Grip on wet lawn is the job: a robotic mower of 120 N must climb a 35% slope on two driven wheels without tearing the turf. 40,000 treads a year.

The tread surrounds a wheel centre of glass-filled polypropylene. Depths are from the wheel's outer face:
- rim radius 98.1 at 3.5 mm deep, growing to 99 at 52 mm, where the rim ends;
- a flat side at 3.5 mm deep, from radius 89.5 outward, with ten 4 mm holes at radius 92.2 through its 3.5 mm wall.

Rolling radius is 112 mm, which sets the mower's height and speed. Fixed guards come to within 119 mm of the axle. The wheel is 55 mm wide, and the body stands 13 mm further in.

Peak torque is 9 N m, in both directions. Soil must not pack between the raised parts. Sun, water, fertiliser.

A soft thermoplastic elastomer, moulded straight onto the wheel centre, needs no glue and no fitting. A band covers the rim, 4.9 mm thick at the outer side and 4 mm at the inner edge. It wraps 3.5 mm over the outer side and 3 mm round the inner edge, so it can't slide off sideways.

It also fills the ten holes. If the bond failed, 9 N m would put 98 N on ten pins of 12.6 mm², or 0.8 MPa.

Grip comes from blocks 9 mm high. Each edge has 13 lugs, 12 mm wide, and between the edges run two rows of 13 round studs. Neighbouring rows are offset by half a pitch, so a new row bites every 27 mm of travel. Lugs and studs taper outward, which helps soil fall out.

The mould's halves draw the lugs sideways. The studs stand in the way of that, so slides all round the rim form them and strip off radially.

The model, in CadQuery:

```python
"""Tread. The wheel's z points outward from its outer face, so depths are negative."""

import math
import cadquery as cq

CHASSIS_WALL = 3.5
WHEEL_R = 112
WHEEL_WIDTH = 55
TYRE_R, RIM_R, CENTRE_R, LUGS, SPOKES = 103, 99, 89.5, 13, 5
LUG_W, STUD_ROWS = 12, (19, 36)  # from the outer face
KEY_D, KEY_R = 4, 92.2  # the tread keys through the wheel's side

LUG_PITCH = 360 / LUGS

inner, side = -WHEEL_WIDTH + 3, -3.5


def stud(row):
    """A round stud that looks out along x, narrowing toward its tip."""
    foot, length = TYRE_R - 1, WHEEL_R + 1 - (TYRE_R - 1)
    tip_r = 13.5 / 2 - length * math.tan(math.radians(15))
    return cq.Workplane(obj=cq.Solid.makeCone(13.5 / 2, tip_r, length, cq.Vector(foot, 0, -row), cq.Vector(1, 0, 0)))


# One lug at each face of the wheel, narrowing toward that face
outer_lug = (
    cq.Workplane("XY", origin=(0, 0, -LUG_W))
    .polyline([(TYRE_R - 2, -10), (WHEEL_R + 2, -7.2), (WHEEL_R + 2, 7.2), (TYRE_R - 2, 10)])
    .close()
    .extrude(LUG_W, taper=1)
)
inner_lug = outer_lug.mirror("XY").translate((0, 0, -WHEEL_WIDTH))

# The tyre's band, with the lip over the wheel's side
tread = (
    cq.Workplane("XZ")
    .polyline([
        (CENTRE_R, 0), (TYRE_R, 0), (TYRE_R, -WHEEL_WIDTH), (RIM_R - 2.6, -WHEEL_WIDTH),
        (RIM_R - 2.6, inner), (RIM_R, inner), (RIM_R - 0.9, side), (CENTRE_R + 0.1, side),
    ])
    .close()
    .revolve(360, (0, 0, 0), (0, 1, 0))
)

# Lugs and studs, staggered by half a pitch between the two faces
for k in range(LUGS):
    angle = 90 + k * LUG_PITCH
    for tool, turn in (
        (outer_lug, angle),
        (stud(STUD_ROWS[1]), angle),
        (inner_lug, angle + LUG_PITCH / 2),
        (stud(STUD_ROWS[0]), angle + LUG_PITCH / 2),
    ):
        tread = tread.union(tool.rotate((0, 0, 0), (0, 0, 1), turn))

# Trimmed to the wheel's round
tread = tread.intersect(cq.Workplane("XY", origin=(0, 0, -60)).circle(WHEEL_R).extrude(61))

# Keys
keys = (
    cq.Workplane("XY", origin=(0, 0, side - CHASSIS_WALL))
    .polarArray(KEY_R, 0, 360, 2 * SPOKES)
    .circle(KEY_D / 2)
    .extrude(CHASSIS_WALL + 1)
)

result = tread.union(keys)
```
